The electronics of a wheeled gait trainer stand on a steel crossmember beside its column. They need a cover that survives shoes, van floors and disinfectant, and that one person can take off.

Heights are from the floor, x outward from the machine's centre.

- Crossmember: 200 mm wide, top at 150. Its rear wall has two M3 threads at x = 190 and 310, height 139.
- Column side: at x = 148, flat over the middle 146 mm; the column is 196 mm deep, centred on the crossmember, with 25 mm corners.
- Side rail: its top at 131.5 lies under the cover's outer end.
- Outer end: closed by a separate glued panel that leans inward 10 degrees from x = 373 at height 131.5. It carries a socket centred about 232 high and a 19 mm button about 218 high.
- Contents: units and boards up to 195 high, cables to about 240.
- 100 a year.

This is a tunnel, open at both ends and underneath. One strip of 2 mm 5052 makes it, laser-cut flat and rolled; that alloy takes the bends without cracking, and 100 a year wouldn't repay a tool.

The inner faces stand 202 mm apart at the foot. The crossmember's own width, 200 mm, would leave nothing for the coats on both, some 0.3 mm in all, or for a tube that measures up to 1.6 mm over, and the cover could jam. The end panel's designer is asked to widen that panel's foot by the same 2 mm, to 206 mm outside. Above a soft 40 mm bend the flanks lean in to a top at 285, with 22 mm corners. That clears the cables and leaves room round the socket and button. The top's inner end stops at x = 148.5, half a millimetre off the column's flat side, and the outer end is cut to the panel's 10 degrees. The column's corners round away, though: if the front and rear walls stopped there too, the gap beside them would grow to 13 mm at the foot, and disinfectant could reach the boards. So both walls run on round those corners, to x = 123 at the foot. Higher up they stay 1 to 2 mm off them, because the screws can draw the cover 1 mm forward, and at half a millimetre the rear wall would strike the column. At the foot the cover stands about 3 mm off the column's front and rear. A strip of soft closed-cell foam, 5 mm thick, closes the gap all the way up: it is glued inside both walls' ends, from the crossmember's top to the upper bends. It goes no lower, where it would press on the crossmember.

Two 3.4 mm holes in the rear wall meet the threads, so two screws release the cover. Pull the charging lead from its socket first. Then raise the cover only as far as the button's lead allows, reach in under the rear wall and unplug that lead from the board before lifting the cover away. The column's own covers slide on from the front and rear, and this cover's walls stand in their way: fit those first, and take this one off before them. Along most of its length the front wall ends level with the crossmember's top. Tumbling takes the sharpness off the edges, and powder coat stands up to the wiping.

CAD program (FreeCAD, mm):

```python
"""Right housing, drawn in place: outward from the machine's centre is -x, y runs rearward from the crossmember's middle, z up from the floor."""

import math
import FreeCAD as App
import Part
from FreeCAD import Vector

RIGHT = -1
CLEAR = {3: 3.4, 4: 4.5, 5: 5.5, 6: 6.6, 8: 9, 10: 11}  # ISO 273 medium
CASTER_H = 100
RAIL_X = 375
RAIL_W = 60
RAIL_H = 30
RAIL_TOP, RAIL_COVER_T = CASTER_H + RAIL_H, 1.5
CROSS_W = 200
CROSS_H = 50
DECK = CASTER_H + CROSS_H
HOUSING_TOP = 285
HOUSING_END = 373
HOUSING_LEAN = 10
HOUSING_WALL = 2
HOUSING_PLAY = 1  # on each side of the crossmember, for the coats and the tube's tolerance
HOUSING_FOOT = CROSS_W / 2 + HOUSING_PLAY + HOUSING_WALL
HOUSING_FLANK = [(HOUSING_FOOT, RAIL_TOP + RAIL_COVER_T), (HOUSING_FOOT, DECK + 4, 40), (88, HOUSING_TOP, 22)]
HOUSING_SECTION = [(-y, *rest) for y, *rest in HOUSING_FLANK] + HOUSING_FLANK[::-1]
HOUSING_NOTCH = (282, 300)  # how far out the front wall's foot is cut away, at the notch's top and bottom
HOUSING_SCREWS, HOUSING_SCREW_Z = (190, 310), 139
COLUMN_W = 296
SEAM = 0.5
HOUSING_START = COLUMN_W / 2 + SEAM
HOUSING_INNER = [(123, 165), (131, 176), (139, 212), (144.5, 265), (HOUSING_START, 281)]  # how far in the walls reach round the column's corners, and at what height; foam lines these ends


def beside(path, gap):
    """A path that runs parallel to another, gap to its left."""
    points = [Vector(*p[:2]) for p in path]
    ways = [(b - a).normalize() for a, b in zip(points, points[1:])]
    out = []
    for k, (p, corner) in enumerate(zip(points, path)):
        a, b = ways[max(k - 1, 0)], ways[min(k, len(ways) - 1)]
        q = p + Vector(-a.y - b.y, a.x + b.x, 0) * (gap / (1 + a.dot(b)))
        out.append((q.x, q.y, *(r - math.copysign(1, a.cross(b).z) * gap for r in corner[2:])))
    return out


ACROSS = Vector(1, 0, 0)
FRONT = Vector(0, -1, 0)
REAR = Vector(0, 1, 0)
UP = Vector(0, 0, 1)


def outline(path, across):
    """A closed upright face through corners (x, z) or (x, z, radius), with x measured along across."""
    points, spans = [across * p[0] + UP * p[1] for p in path], []
    for k, (p, corner) in enumerate(zip(points, path)):
        if len(corner) < 3:
            spans.append((p,))
            continue
        a, b = (points[k - 1] - p).normalize(), (points[(k + 1) % len(points)] - p).normalize()
        half, r = math.acos(a.dot(b)) / 2, corner[2]
        middle = (a + b).normalize()
        spans.append((p + a * (r / math.tan(half)), p + middle * (r / math.sin(half) - r), p + b * (r / math.tan(half))))
    edges = []
    for span, after in zip(spans, spans[1:] + spans[:1]):
        if len(span) == 3:
            edges.append(Part.Arc(*span).toShape())
        edges.append(Part.LineSegment(span[-1], after[0]).toShape())
    return Part.Face(Part.Wire(edges))


def rods(points, way, d, length):
    return [Part.makeCylinder(d / 2, length, p, way) for p in points]


def panel_x(z):
    """How far out the leaning end of a base housing is at height z."""
    return HOUSING_END - (z - RAIL_TOP - RAIL_COVER_T) * math.tan(math.radians(HOUSING_LEAN))


def housing_room(wall):
    room = beside(HOUSING_SECTION, -wall)
    return outline([(room[0][0], 0), *room[1:-1], (room[-1][0], 0)], REAR)


side = RIGHT

length = Vector(side * (RAIL_X + RAIL_W), 0, 0)
housing = outline(HOUSING_SECTION, REAR).extrude(length)
housing = housing.cut(housing_room(HOUSING_WALL).extrude(length))

# side view, from the column's corners to the leaning end
profile = [(panel_x(0), 0), (HOUSING_INNER[0][0], 0), *HOUSING_INNER, (HOUSING_START, 2 * HOUSING_TOP), (panel_x(2 * HOUSING_TOP), 2 * HOUSING_TOP)]
view = outline([(side * x, z) for x, z in profile], ACROSS).translated(FRONT * CROSS_W)
housing = housing.common(view.extrude(REAR * (2 * CROSS_W)))

notch = [(0, HOUSING_FLANK[0][1]), (side * HOUSING_NOTCH[1], HOUSING_FLANK[0][1]), (side * HOUSING_NOTCH[0], DECK), (0, DECK)]
housing = housing.cut(outline(notch, ACROSS).extrude(FRONT * CROSS_W))

wall = HOUSING_FOOT
housing = housing.cut(rods([Vector(side * x, wall, HOUSING_SCREW_Z) for x in HOUSING_SCREWS], FRONT, CLEAR[3], HOUSING_WALL))

result = housing
Part.show(result)
```
